The nut described here moves the tilting saw unit of a panel saw. A motor turns a lead screw, the nut travels along it, and two pins pass the force on to a fork on the saw unit.

- Screw: steel, Tr20 x 4, 150 rpm, 1.3 kN in either direction.
- Fork: its slot is 44 mm wide, and the nut sits in the middle. The fork turns by about 45 degrees round the pins while the nut stays in line with the screw.
- Pins: one from each side, on a common axis that crosses the screw's axis at right angles. Each seats on the nut's flank and ends in an M10 thread that reaches 9 mm in. They must not touch the screw.
- Lubrication: monthly, through an M6 grease nipple. Sawdust gets to the screw.
- The saw is adjusted many times a day.
- Quantity: 300 a year.

The thread slides under load whenever the saw tilts, so the nut is tin bronze, which runs well on steel. It is also the part that should wear, as it is easier to replace than the long screw.

It is a block of 43.6 x 36 x 44 mm. The 43.6 mm leave 0.2 mm on each side in the fork. Along the screw, 44 mm give eleven turns of thread: 1,300 N / (11 x 113 mm²) is about 1 MPa, low enough for greased bronze.

Across the fork there are 11.8 mm of metal between flank and screw. The pins use 9 mm of it and stop 2.8 mm short of the screw. In the other direction 8 mm of wall remain, enough for the nipple's thread.

The nipple's hole lies 12 mm off the middle and opens straight into the thread. The block is milled, and all holes are drilled before the Tr20 x 4 is tapped, so that no drill breaks into a finished thread.

CAD program (OpenSCAD, mm):

```openscad
// Tilt nut.

$fn = 96;

FORK_W = 44;
eps = 0.1;

difference() {
    cube([FORK_W - 0.4, 36, 44], center = true);

    cylinder(r = 10, h = 44 + 2 * eps, center = true);

    rotate([0, 90, 0])
        cylinder(d = 10, h = FORK_W, center = true);

    translate([0, -18 - eps, 12])
        rotate([-90, 0, 0])
            cylinder(d = 6, h = 18 + eps);
}
```
